Two equal pulleys carry a robot wrist's drive 1:1 over a toothed belt, HTD 3M and 9 mm wide, at up to 6,000 rpm and 0.8 N m. Each sits on an 8 mm shaft with a 2 mm key, whose top is 4.8 mm from the axis. Take the pulley's seat as zero: the shaft ends at 12 mm with an M3 thread for an end screw and a loose 1.5 mm disc. On one shaft the seat is a ball bearing's inner ring of 12.5 mm outside diameter, ringed by screw heads 1.65 mm high on a 54 mm circle, which the belt crosses. A cover leaves 17 mm above the seat. 1,200 are needed a year.

The belt must clear the screw heads, and the pulley may touch only the bearing's inner ring. A nose of 12.4 mm diameter and 1.7 mm height does both. Over it lie a fixed flange, 25 mm across and 0.8 mm thick, and 9.8 mm of teeth for the 9 mm belt.

The whole is 12.3 mm long, 0.3 mm more than the shaft, so the end disc clamps the pulley and serves as its second flange. With disc and screw head the stack is 15.5 mm.

Twenty-four teeth give a pitch radius of 11.5 mm and a pull of 0.8 / 0.0115 = 70 N. The keyway runs right through, 5 mm from the axis, and leaves 1.1 mm of wall in the nose, at the keyway's corners.

Aluminium keeps the inertia low. The blank is turned and reamed, the grooves are cut along their true form, and the keyway is broached.

CAD program (build123d, mm):

```python
"""Pulley."""

import math
from build123d import *

KEY, KEY_TOP, KEY_ROOM = (2, 8), 4.8, 0.2  # DIN 6885 A: square, length; its top from the axis of a shaft of 8; the room over it
SERVO_SHAFT = 8
BELT_PITCH = 3
PULLEY_TEETH, PULLEY_GROOVE = 24, (1.2, 1.02, 15, 0.25)  # ISO 13050 H3M: depth, root radius, flank angle, tip radius
PULLEY_D = round(PULLEY_TEETH * BELT_PITCH / math.pi - 0.76, 2)
PULLEY_NOSE, PULLEY_LEVELS = 12.4, (1.7, 2.5, 12.3)  # nose, flange, teeth; the nose lifts the belt over the screw heads round the bearing
PULLEY_FLANGE = (25, 1.5)  # diameter of both flanges; thickness of the loose one, which clamps the pulley on its shaft


def polygon(corners):
    """A face through corners (x, y), or (x, y, radius) where one is rounded."""
    face = Face(Wire.make_polygon([c[:2] for c in corners]))
    for x, y, radius in (c for c in corners if len(c) == 3):
        face = face.fillet_2d(radius, [face.vertices().sort_by_distance((x, y, 0))[0]])
    return face if face.normal_at().Z > 0 else -face


def block(x, y, z):
    """A box between two values on each axis."""
    return Solid.make_box(*(abs(b - a) for a, b in (x, y, z)), Plane((min(x), min(y), min(z))))


def chamfered(profile):
    """A profile in which each corner (radius, z, size) is cut off by that size."""
    out = []
    for before, corner, after in zip((profile[-1], *profile), profile, (*profile[1:], profile[0])):
        here = Vector(corner[:2])
        ends = [here + (Vector(p[:2]) - here).normalized() * corner[2] for p in (before, after)] if len(corner) == 3 else [here]
        out += [(round(p.X, 3), round(p.Y, 3)) for p in ends]
    return out


def lathe(profile):
    revolve(Plane.XZ * polygon(profile), Axis.Z)


def remove(*solids):
    add(list(solids), mode=Mode.SUBTRACT)


def keyway(z0, z1, top=KEY_TOP):
    return block((0, top + KEY_ROOM), (-KEY[0] / 2, KEY[0] / 2), (z0, z1))


def pulley_profile():
    (nose, flange, top), bore, r, rim = PULLEY_LEVELS, SERVO_SHAFT / 2, PULLEY_D / 2, PULLEY_FLANGE[0] / 2
    return chamfered([(bore, top), (r, top), (r, flange), (rim, flange), (rim, nose), (PULLEY_NOSE / 2, nose), (PULLEY_NOSE / 2, 0), (bore, 0)])


def pulley_teeth():
    """The toothed outline; one groove lies on +X."""
    depth, root, flank, tip = PULLEY_GROOVE
    apex, mouth = PULLEY_D / 2 - depth + root - root / math.sin(math.radians(flank)), PULLEY_D / 2 + 0.2
    half = (mouth - apex) * math.tan(math.radians(flank))
    with BuildSketch() as teeth:
        Circle(PULLEY_D / 2)
        with PolarLocations(0, PULLEY_TEETH):
            add(polygon([(apex, 0, root), (mouth, -half), (mouth, half)]), mode=Mode.SUBTRACT)
        fillet([corner for corner in teeth.vertices() if math.hypot(corner.X, corner.Y) > PULLEY_D / 2 - 0.01], tip)
    return teeth.sketch.face()


grooves = Face(Wire.make_circle(PULLEY_D / 2)) - pulley_teeth()
with BuildPart() as pulley:
    lathe(pulley_profile())
    with BuildSketch(Plane.XY.offset(PULLEY_LEVELS[1])):
        add(grooves)
    extrude(amount=PULLEY_LEVELS[2], mode=Mode.SUBTRACT)
    remove(keyway(0, PULLEY_LEVELS[2]))

result = pulley.part
```
